- Job: the chassis of a small ducted quadcopter; everything else is fixed to it.
- Datum: centreline, midway between the motor rows, nose towards -y, sizes in mm.
- Motor axes at (±41.5, -30.6) and (±35, 30.6). Each motor has four M2 screws on a 9 mm circle. From +x, the first hole is at 30° front left (+x side), 60° front right, 83° rear left and 7° rear right.
- The M2 x 6 motor screws also pass a 2 mm duct hub and need 2 mm of thread.
- M2 posts at (±10.5, -48) and (0, 34.5).
- Circuit boards centred at (0, -3), M2 holes on 20 x 20 or 16 x 16.
- A receiver is taped and tied across the tail at y = 27.
- Propellers of 51 mm blow down past it.
- Load: 29 N up at each motor in a flat fall. Low mass matters.
- Motor wires lie on it and may chafe, and aerials are close by.
- 3,000 a year, at low cost.

Four slim arms on a narrow spine reach every fixing and leave most of the propellers' air free. I choose woven glass-epoxy, drilled and routed. Carbon would be stiffer, but it costs more, conducts under chafed wires and shades aerials.

The screws settle the thickness: 6 mm less the 2 mm hub and 2 mm of thread leaves 2 mm. A front arm tapers from 7.5 mm wide, where its root fillets end, to 5.7 at the motor. With a 25 mm lever, 29 N gives 29 x 25 / (7.5 x 2² / 6) = 145 MPa, against about 400 for the laminate along its weave. The rear arms are stressed about the same but run slantwise to the weave, so they are the ones to test.

Each motor sits on an 11 mm pad with four lobes, which leave 1.5 mm of rim around the screw holes. Both board patterns are drilled, with only 0.6 mm between neighbouring holes. A nose window and a tail slot take out weight.

The model, in CadQuery:

```python
"""Base plate."""

import math

import cadquery as cq

M2_CLEAR = 2.2
BASE_T = 2.0
FRONT_POST_X, FRONT_POST_Y, REAR_POST_Y = 10.5, -48.0, 34.5
POSTS = [(FRONT_POST_X, FRONT_POST_Y), (-FRONT_POST_X, FRONT_POST_Y), (0, REAR_POST_Y)]
FRONT_X, REAR_X, MOTOR_Y = 41.5, 35.0, 30.6
FRONT_SPOKE, REAR_SPOKE = 165, 218  # heading of the left ducts' inner spokes
ROTORS = [
    ("front left", FRONT_X, -MOTOR_Y, FRONT_SPOKE, -1, 40),
    ("front right", -FRONT_X, -MOTOR_Y, 180 - FRONT_SPOKE, 1, 245),
    ("rear right", -REAR_X, MOTOR_Y, 180 - REAR_SPOKE, -1, 96),
    ("rear left", REAR_X, MOTOR_Y, REAR_SPOKE, 1, 309),
]
MOUNT_PCD, MOUNT_TURN, MOUNT_CENTRE_D = 9.0, 45, 4.2  # 11xx motor face: four M2 on a 9 mm circle
PAD_D, PAD_LOBE_D, PAD_BLEND = 11.0, 5.2, 1.2
STACK_Y, STACK_PITCH, SMALL_STACK_PITCH = -3.0, 20.0, 16.0  # 20 x 20 and 16 x 16 board patterns
BASE_OUTLINE = [
    (0, -40.7, 4), (5.5, -42.5, 1.5), (8.6, -51, 1.2), (12, -51, 1.2), (14.7, -45.7, 1.2), (11.8, -40, 6),
    (11.8, -28.5, 4), (40.9, -33.3, 0), (42.1, -27.7, 0), (14.2, -21, 4), (14.2, -12.5, 4), (12.2, -7.5, 6),
    (12.2, 1.5, 6), (14.2, 8.2, 6), (36.9, 28.5, 0), (33.2, 32.9, 0), (4.5, 11, 4.5), (2.8, 36.4, 1.2), (0, 37.6, 2.5),
]
NOSE_WINDOW = [(0, -36.8, 3), (5.8, -38.3, 0.9), (3.7, -33.6, 0.8), (5.2, -30.5, 4), (3.3, -25.6, 3.5)]
TAIL_WINDOW_Y, TAIL_WINDOW = 10.8, (10.0, 4.0)


def rounded(corners):
    """A polygon of (x, y, radius) corners."""
    points = [(x, y) for x, y, _ in corners]
    sketch = cq.Sketch().polygon(points + points[:1])
    for x, y, radius in corners:
        if radius:
            corner = cq.selectors.NearestToPointSelector((x, y, 0))
            sketch = sketch.reset().vertices(corner).fillet(radius)
    return sketch.reset()


def symmetric(half):
    """The whole outline from its left half."""
    return rounded(half + [(-x, y, r) for x, y, r in reversed(half) if x])


def sharp_corners(sketch):
    """Select the vertices at which two edges meet at an angle."""
    ends = []
    for edge in sketch.reset().edges().vals():
        ends.append((edge.startPoint(), edge.tangentAt(0)))
        ends.append((edge.endPoint(), edge.tangentAt(1)))

    def is_sharp(vertex):
        at = vertex.Center()
        ways = [way for point, way in ends if (point - at).Length < 1e-5]
        return abs(ways[0].dot(ways[1])) < 0.999

    return sketch.reset().vertices().filter(is_sharp)


def mount_holes():
    """The screw positions of all four motors, turned with their inner spokes."""
    points = []
    for _, x, y, spoke, _, _ in ROTORS:
        for i in range(4):
            angle = math.radians(spoke + MOUNT_TURN + 90 * i)
            points.append((x + MOUNT_PCD / 2 * math.cos(angle), y + MOUNT_PCD / 2 * math.sin(angle)))
    return points


def arm_ends():
    """The four motor axes."""
    return [(x, y) for _, x, y, _, _, _ in ROTORS]


outline = (
    symmetric(BASE_OUTLINE)
    .push(arm_ends())
    .circle(PAD_D / 2)
    .push(mount_holes())
    .circle(PAD_LOBE_D / 2)
    .reset()
    .clean()
)
outline = sharp_corners(outline).fillet(PAD_BLEND).reset()
nose_window = cq.Workplane("XY").placeSketch(symmetric(NOSE_WINDOW)).extrude(BASE_T)

plate = (
    cq.Workplane("XY")
    .placeSketch(outline)
    .extrude(BASE_T)
    .cut(nose_window)
    .pushPoints([(0, TAIL_WINDOW_Y)])
    .slot2D(*TAIL_WINDOW)
    .cutBlind(BASE_T)
    .pushPoints(arm_ends())
    .circle(MOUNT_CENTRE_D / 2)
    .cutBlind(BASE_T)
    .pushPoints(mount_holes() + POSTS)
    .circle(M2_CLEAR / 2)
    .cutBlind(BASE_T)
)
plate = plate.center(0, STACK_Y)
for pitch in (STACK_PITCH, SMALL_STACK_PITCH):
    plate = plate.rarray(pitch, pitch, 2, 2).circle(M2_CLEAR / 2).cutBlind(BASE_T)

result = plate
```
